- Roof of a small quadcopter frame used in build classes. It ties the posts together, keeps two camera plates upright and carries the battery.
- Datum: frame centre, x forward. M3 posts at (±23.4, ±14); M2 posts at (47, ±13) and (-68.8, ±10).
- The camera plates end in tabs 4.4 x 2 mm at (37.7, ±11).
- A 100 g pack is strapped on top and presses with up to 8 N. It lies over the rear M3 posts, where nothing may stick up.
- Propellers 89 mm across turn about (±47, ±64.8).
- Must not conduct, as live solder joints may touch it. Under 9 g, indoors, low cost.
- 1,000 a year.

Eight posts share the load, so the roof can be a thin, open strip. I rout it from 2 mm phenolic laminate, which is light, cheap and doesn't conduct.

The strip is 25.4 mm wide in the middle and widens at the nose and into lobes round the posts, clear of the propellers. Windows leave a lattice along the centre. At its narrowest, toward the tail, the lattice keeps about 11.9 mm of width. Taking 8 N midway between the rear M3 posts and the tail posts, 45.4 mm apart, gives 91 N·mm and about 11 MPa, well within the sheet's strength.

The two rear M3 holes are countersunk to 6.4 mm, so the screws lie flush under the pack. The other screws have plain clearance holes. Slots of 4.6 x 2.2 mm catch the camera plates' tabs; their corners are relieved because a round cutter can't leave them square.

CAD program (CadQuery, mm):

```python
"""Top plate."""

import math

import cadquery as cq

PLATE = 2
M2, M3 = 2, 3
CLEARANCE = {M2: 2.2, M3: 3.2}  # ISO 273, fine
SUNK_HEAD = {M2: 3.8, M3: 6}  # DIN 7991, 90 degrees
SUNK_RIM = 0.2
COUNTERSINK = {thread: head + 2 * SUNK_RIM for thread, head in SUNK_HEAD.items()}  # the head lies flush, rim and all
NOSE_POST = (47, 13)
MID_POST = (23.4, 14)
TAIL_POST = (-68.8, 10)
CAMERA_X = 37.7
CAMERA_GAP = 20
CAMERA_Y = (CAMERA_GAP + PLATE) / 2
TAB, TAB_PLAY = 4.4, 0.2
SLOT_RELIEF = 0.55
TAIL_END = [(-71.4, 13.4, 2.6), (-72.2, 7.9, 2.6), (-64.9, 5.2, 4), (-64.6, 0, 30)]
TOP_EDGE = [(39.8, 0, 30), (40.5, 6.4, 2.5), (49.8, 10.7, 3), (50.7, 16.6, 2.2), (29.2, 14.4, 9), (23.2, 18.7, 4.5), (16, 12.7, 8),
            (-16, 12.7, 6), (-23.4, 20.5, 5), (-31, 11.7, 5), (-63, 11.7, 20), *TAIL_END]
WINDOW_PITCH, WINDOW_ROWS = 21.4, 4
LONG_WINDOW = [(8.5, 0, 2), (4.3, 4, 4), (-4.3, 4, 4), (-8.5, 0, 2)]
SIDE_WINDOW = [(0, 2.2, 1.7), (6.6, 8.6, 1.7), (-6.6, 8.6, 1.7)]
NOSE_WINDOW = [(36.1, 0, 10), (35.6, 4, 1.7), (27.7, 4, 4), (23.4, 0, 2)]


def pair(x, y):
    return [(x, y), (x, -y)]


def both_sides(half):
    return half + [(x, -y, r) for x, y, r in reversed(half) if y]


def outline(corners):
    """Closed polygon with its own radius (x, y, r) at each corner."""
    points = [cq.Vector(x, y) for x, y, _ in corners]
    arcs = []
    for i, (_, _, r) in enumerate(corners):
        corner = points[i]
        back = (points[i - 1] - corner).normalized()
        ahead = (points[(i + 1) % len(points)] - corner).normalized()
        half_angle = back.getAngle(ahead) / 2
        setback = r / math.tan(half_angle)
        middle = corner + (back + ahead).normalized() * (r / math.sin(half_angle) - r)
        arcs.append((corner + back * setback, middle, corner + ahead * setback))

    start, middle, end = arcs[0]
    path = cq.Workplane("XY").moveTo(start.x, start.y).threePointArc((middle.x, middle.y), (end.x, end.y))
    for start, middle, end in arcs[1:]:
        path = path.lineTo(start.x, start.y).threePointArc((middle.x, middle.y), (end.x, end.y))
    return path.close()


def tab_slots():
    """Both slots for the camera plates' tabs, with relieved corners."""
    x, y = (TAB + TAB_PLAY) / 2, (PLATE + TAB_PLAY) / 2
    r = SLOT_RELIEF
    slot = (
        cq.Workplane("XY")
        .moveTo(-x, -y)
        .threePointArc((-x + r, -y - r), (-x + 2 * r, -y))
        .lineTo(x - 2 * r, -y)
        .threePointArc((x - r, -y - r), (x, -y))
        .lineTo(x, y)
        .threePointArc((x - r, y + r), (x - 2 * r, y))
        .lineTo(-x + 2 * r, y)
        .threePointArc((-x + r, y + r), (-x, y))
        .close()
        .extrude(PLATE)
        .val()
    )
    return cq.Workplane("XY").pushPoints(pair(CAMERA_X, CAMERA_Y)).eachpoint(lambda loc: slot.moved(loc))


def window_row(window, center_x):
    return (
        cq.Workplane("XY", origin=(center_x, 0, 0))
        .rarray(WINDOW_PITCH, 1, WINDOW_ROWS, 1)
        .eachpoint(lambda loc: window.moved(loc), True)
    )


long_window = outline(both_sides(LONG_WINDOW)).extrude(PLATE)
side_windows = outline(SIDE_WINDOW).extrude(PLATE).mirror("XZ", union=True)

plate = (
    outline(both_sides(TOP_EDGE))
    .extrude(PLATE)
    .cut(outline(both_sides(NOSE_WINDOW)).extrude(PLATE))
    .cut(window_row(long_window.val(), -WINDOW_PITCH))
    .cut(window_row(side_windows.val(), -WINDOW_PITCH / 2))
    .cut(tab_slots())
)

result = (
    plate.faces(">Z")
    .workplane(origin=(0, 0, PLATE))
    .pushPoints(pair(*NOSE_POST) + pair(*TAIL_POST))
    .hole(CLEARANCE[M2])
    .pushPoints(pair(*MID_POST))
    .hole(CLEARANCE[M3])
    .pushPoints(pair(-MID_POST[0], MID_POST[1]))  # flush under the battery
    .cskHole(CLEARANCE[M3], COUNTERSINK[M3], 90)
)
```
